Under a turning boom hang a camera and a lamp that look straight down at a feed tray. Both are sealed barrels, 16 mm across and 34 mm long, with a lead and small plug at the top. The camera's plug is 10 x 4.5 mm. The boom is 20 mm slotted profile along x and takes M5 slot nuts.

From a point on its underside, a strap guide begins at x = 60, and the tray's middle lies at x = 138. A winch hangs beside the boom up to x = -28, from 25 mm off the boom's centreline. The docked tray's arms rise to 85 mm below the boom. Either barrel must be replaceable without the other. The boom starts and stops many times a day, in rain and sun. Ten robots a year need one each.

Two blocks on one 5 mm plate keep camera and lamp in line. The camera is on the tray's side at x = 24, the lamp at x = -21. Each block is 35 mm wide, which passes the winch with 7.5 mm to spare, and the lower one ends 55 mm below the boom, well above the tray's arms.

Each barrel slides up into a 16.3 mm bore from below. Two M3 screws in brass inserts press on it from the side, so either comes out alone. A 7 mm slot above the bore lets the lead out sideways with its plug on.

Two M5 screws hold the mount. One sits in the 18 mm gap between the blocks, the other on a tab beyond the lamp. A small bar joins the blocks lower down, so they do not swing separately when the boom stops. It is printed in PETG on the face that meets the boom.

The part in build123d (millimetres):

```python
"""Sensor mount. Hangs under the boom, with a block each for the camera and the lamp."""

from build123d import *

BAR = 20
CLEAR = {3: 3.4, 4: 4.5, 5: 5.5}  # clearance holes
POD_W = 35
POD_BOLTS = (1, -42)
EYE_D = 16
EYE_L = 34
PODS = [(24, 28, -55), (-21, 26, -48)]  # middle, length and foot of the camera's and the lamp's block
POD_SCREWS = (7, 25)
Y = Vector(0, 1, 0)
Z = Vector(0, 0, 1)
ADD, CUT = Mode.ADD, Mode.SUBTRACT
LOW = (Align.CENTER, Align.CENTER, Align.MIN)


def both(size):
    return -size / 2, size / 2


def seat(at, way, across=None):
    """A place with its z along way, and its x along across."""
    return Plane(origin=at, z_dir=way, x_dir=across).location


def block(xs, ys, zs, mode=ADD, r=0):
    """A box between limits; r rounds its upright edges."""
    with BuildSketch(Plane.XY.offset(zs[0])) as plan:
        with Locations((sum(xs) / 2, sum(ys) / 2)):
            RectangleRounded(xs[1] - xs[0], ys[1] - ys[0], r) if r else Rectangle(xs[1] - xs[0], ys[1] - ys[0])
    extrude(plan.sketch, amount=zs[1] - zs[0], mode=mode)


def boss(at, way, d, length, mode=ADD):
    with Locations(seat(at, way)):
        Cylinder(d / 2, length, align=LOW, mode=mode)


def bore(at, way, d, depth, lead=0):
    """A hole from at along way; lead chamfers its mouth."""
    boss(at, way, d, depth, CUT)
    if lead:
        with Locations(seat(at, way)):
            Cone(d / 2 + lead, d / 2, lead, align=LOW, mode=CUT)


with BuildPart() as mount:
    block((POD_BOLTS[1] - 8, PODS[0][0]), both(BAR), (-5, 0), r=3)
    block((PODS[1][0], PODS[0][0]), (POD_W / 2 - 7, POD_W / 2 - 1), (-45, -37))
    for x, long, foot in PODS:
        block((x - long / 2, x + long / 2), both(POD_W), (foot, 0), r=3)
        bore((x, 0, foot), Z, EYE_D + 0.3, EYE_L - 2, 0.5)
        block((x - 3.5, x + 3.5), (-POD_W / 2, 3.5), (foot + EYE_L - 2, -4), CUT)  # cable way
        for z in POD_SCREWS:
            bore((x, POD_W / 2, foot + z), -Y, CLEAR[3], POD_W / 2)
            bore((x, POD_W / 2, foot + z), -Y, 4, 6)
    for x in POD_BOLTS:
        bore((x, 0, 0), -Z, CLEAR[5], 5)

result = mount.part
```
